- Job: floor of a small rolling instrument stand. It carries the cabinet and electronics, and its weight keeps a long overhanging arm from tipping the stand.
- Datum: centre of the underside, Z up.
- Below: four castors with M4 stems, 6 mm long, at (±40, ±31).
- Above: a sheet cabinet, 95 × 66 mm. Its two inward flanges, 14 mm wide from y = −17 to 25, stand 2.5 mm below the cabinet's lower edge. They hold M3 nuts at (±38.5, −12) and (±38.5, 20), to be screwed from below.
- Board pillars with 5 mm M3 studs at (±29, −25) and (±29, 15); an M3 earth screw at (−19, 25).
- Weight: at least 0.8 kg.
- Room: 122 × 122 mm, 15 mm high.
- Dry laboratory; 10 a year.

Weight decides the material. A plate of 106 × 104 × 12 mm in S235 comes to about 0.9 kg after its cut-outs; in aluminium it would be 0.3 kg and miss the minimum.

It is milled from plate. Two pockets 2.4 mm deep take the cabinet's flanges, so the cabinet's edge comes down to 0.1 mm above the plate's top. The four cabinet screws go up through 3.4 mm holes, with heads sunk 3.5 mm, clear of the table side.

The castor holes are threaded 7.2 mm deep for 6 mm stems and stay blind, so nothing enters the cabinet. Pillar and earth holes have 6 mm of thread, enough for the 5 mm studs. Corners are rounded to 8 mm. Both long sides have a waist 12 mm deep, with 3.5 mm corners that an end mill leaves.

The part in FreeCAD (millimetres):

```python
"""Base plate."""

import FreeCAD as App
import Part
from FreeCAD import Vector

CASTOR_X = 40
CASTOR_Y = 31
STEM_D = 4
BASE_L = 106
BASE_W = 104
PLATE_T = 12
PLATE_R = 8
WAIST_MOUTH, WAIST_ROOT, WAIST_DEEP = 53, 38, 12
WAIST_R = 3.5  # corners that the cutter leaves
CABINET_L = 95
SHEET = 1.5
BEND_R = 1
FLANGE = 14
FLANGE_Y = (-17, 25)
FLANGE_HOLE = 9
FLANGE_SINK, SEAM = SHEET + BEND_R, 0.1  # the cabinet's flanges lie in pockets of this plate
BASE_SCREWS = [(s * (CABINET_L / 2 - FLANGE_HOLE), y) for s in (-1, 1) for y in (-12, 20)]
EARTH_SCREW = (-19, 25)
POCKET = FLANGE_SINK - SEAM
M3_CLEAR = 3.4
M3_BORE = 6
BASE_SINK = 3.5
STEM_TAP = (7.2, 8.5)
PILLAR_TAP = (6, 7.5)
BOARD_Y = -5
BOARD_HOLES = [(x, y) for x in (-29, 29) for y in (-20, 20)]
UPSIDE_DOWN = App.Rotation(Vector(1, 0, 0), 180)


def upright_edges(shape):
    return [e for e in shape.Edges if e.BoundBox.ZLength > 1]


def rounded_box(length, width, height, radius, x, y, z):
    """A box with rounded upright edges, centred on (x, y) and standing on z."""
    box = Part.makeBox(length, width, height, Vector(x - length / 2, y - width / 2, z))
    return box.makeFillet(radius, upright_edges(box))


def tapped(d, core, tap, drill):
    """A blind tapped hole below z = 0, ending in the drill's point."""
    thread = Part.makeCylinder(d / 2, tap + 1, Vector(0, 0, -tap))
    bore = Part.makeCylinder(core / 2, drill, Vector(0, 0, -drill))
    point = Part.makeCone(0, core / 2, 0.3 * core, Vector(0, 0, -drill - 0.3 * core))
    return thread.multiFuse([bore, point]).removeSplitter()


def flange_pockets():
    width = FLANGE_Y[1] - FLANGE_Y[0] + 4.4
    return [
        rounded_box(FLANGE + 1, width, POCKET, 2.2, s * (CABINET_L - FLANGE - 0.6) / 2, sum(FLANGE_Y) / 2, PLATE_T - POCKET)
        for s in (-1, 1)
    ]


def base():
    body = rounded_box(BASE_L, BASE_W, PLATE_T, PLATE_R, 0, 0, 0)
    for s in (-1, 1):
        edge, root = s * BASE_W / 2, s * (BASE_W / 2 - WAIST_DEEP)
        points = [
            Vector(-s * WAIST_MOUTH / 2, edge, 0),
            Vector(-s * WAIST_ROOT / 2, root, 0),
            Vector(s * WAIST_ROOT / 2, root, 0),
            Vector(s * WAIST_MOUTH / 2, edge, 0),
        ]
        waist = Part.Face(Part.makePolygon(points + points[:1])).extrude(Vector(0, 0, PLATE_T))
        corners = [e for e in upright_edges(waist) if abs(e.CenterOfMass.x) < WAIST_ROOT / 2 + 1]
        body = body.cut(waist.makeFillet(WAIST_R, corners))
    return body


def castors():
    return [(a * CASTOR_X, b * CASTOR_Y) for a in (-1, 1) for b in (-1, 1)]


def pillars():
    return [(x, BOARD_Y + y) for x, y in BOARD_HOLES]


plate = base().cut(flange_pockets())

holes = []
for x, y in BASE_SCREWS:
    clear = Part.makeCylinder(M3_CLEAR / 2, PLATE_T, Vector(x, y, 0))
    holes.append(clear.fuse(Part.makeCylinder(M3_BORE / 2, BASE_SINK, Vector(x, y, 0))))

stem = tapped(STEM_D, 3.3, *STEM_TAP)
for x, y in castors():
    holes.append(stem.transformed(App.Placement(Vector(x, y, 0), UPSIDE_DOWN).toMatrix()))

screw = tapped(3, 2.5, *PILLAR_TAP)
for x, y in [*pillars(), EARTH_SCREW]:
    holes.append(screw.translated(Vector(x, y, PLATE_T)))

result = plate.cut(holes).removeSplitter()
Part.show(result)
```
